Carrier for three small units under the nose of a cargo drone. Positions are from the craft's centre line, x toward the nose and y across.

- It hangs under two 20 mm tubes. An M4 screw comes down through each, at (248.9, ±43.8).
- Work light, 240 g, 270 mm long and 42 mm wide: M4 threads at (253, ±108), held 40 mm below the carrier.
- Servo driver, 35 g: M4 threads at (253, -60) and (253, -92), against the underside.
- Camera, 32 g: M4 threads at (262, 66) and (262, 86), against the underside.
- An upright 28 mm tube stands ahead; its surface begins at x = 278.7.
- Rain, and vibration from the rotors.
- 30 a year.

All three units hang from one level, so a flat plate will do. I laser-cut it from 3 mm 5052 sheet, which needs no coating against rain.

It runs from x = 225 to 272, which stops 6.7 mm short of the upright, and 118 mm to each side, 10 mm past the light's screws. The corners are rounded to 4 mm.

The two hanging screws come from above, and their ends lie over the work light, where a spanner has little room. So the plate holds its own nuts: two 5.4 mm holes take self-clinching M4 nuts, pressed in from below so that the screws pull them into the sheet.

The other six holes are 4.5 mm clearance for M4. The units have their own threads, so their screws go in from the top.

CAD program (build123d, mm):

```python
"""Light plate."""

import math
from build123d import *

CLEAR = {3: 3.4, 4: 4.5, 5: 5.5, 6: 6.6, 8: 8.5}
CAGE = 207  # from the craft's centre line to the upright's axis, along each of the cage's own axes (see on_nose)
RAIL_LIGHT_HOLE = 145
PLATE_T = 3
CLINCH_HOLE = 5.4
LIGHT_PLATE, LIGHT_PLATE_HALF = (225, 272), 118
LIGHT_X = 253
LIGHT_HOLE = 108
DRIVER_Y, DRIVER_HOLE = -76, 16
LOAD_CAMERA_AT = (262, 76)
LOAD_CAMERA_HOLE = 10
HIGH = (Align.CENTER, Align.CENTER, Align.MAX)


def on_nose(x, y):
    """Turns a point from the cage's own axes to the brief's x and y.
    The cage's axes run along the two tubes, and the nose points midway between their negative ends."""
    return -(x + y) / math.sqrt(2), (x - y) / math.sqrt(2)


def at(points, z=0, turn=Rot()):
    return [Pos(x, y, z) * turn for x, y in points]


def holes(places, d, depth):
    with Locations(*places):
        Cylinder(d / 2, depth, align=HIGH, mode=Mode.SUBTRACT)


LIGHT_PLATE_HOLES = [on_nose(-CAGE, -RAIL_LIGHT_HOLE), on_nose(-RAIL_LIGHT_HOLE, -CAGE)]
LIGHT_HOLES = [(LIGHT_X, -LIGHT_HOLE), (LIGHT_X, LIGHT_HOLE)]
DRIVER_HOLES = [(LIGHT_X, DRIVER_Y - DRIVER_HOLE), (LIGHT_X, DRIVER_Y + DRIVER_HOLE)]
LOAD_CAMERA_HOLES = [(LOAD_CAMERA_AT[0], LOAD_CAMERA_AT[1] + side * LOAD_CAMERA_HOLE) for side in (-1, 1)]

back, front = LIGHT_PLATE
with BuildPart() as plate:
    with BuildSketch():
        with Locations(((back + front) / 2, 0)):
            RectangleRounded(front - back, 2 * LIGHT_PLATE_HALF, 4)
    extrude(amount=PLATE_T)
    holes(at(LIGHT_HOLES + DRIVER_HOLES + LOAD_CAMERA_HOLES, PLATE_T), CLEAR[4], PLATE_T)
    holes(at(LIGHT_PLATE_HOLES, PLATE_T), CLINCH_HOLE, PLATE_T)

result = plate.part
```
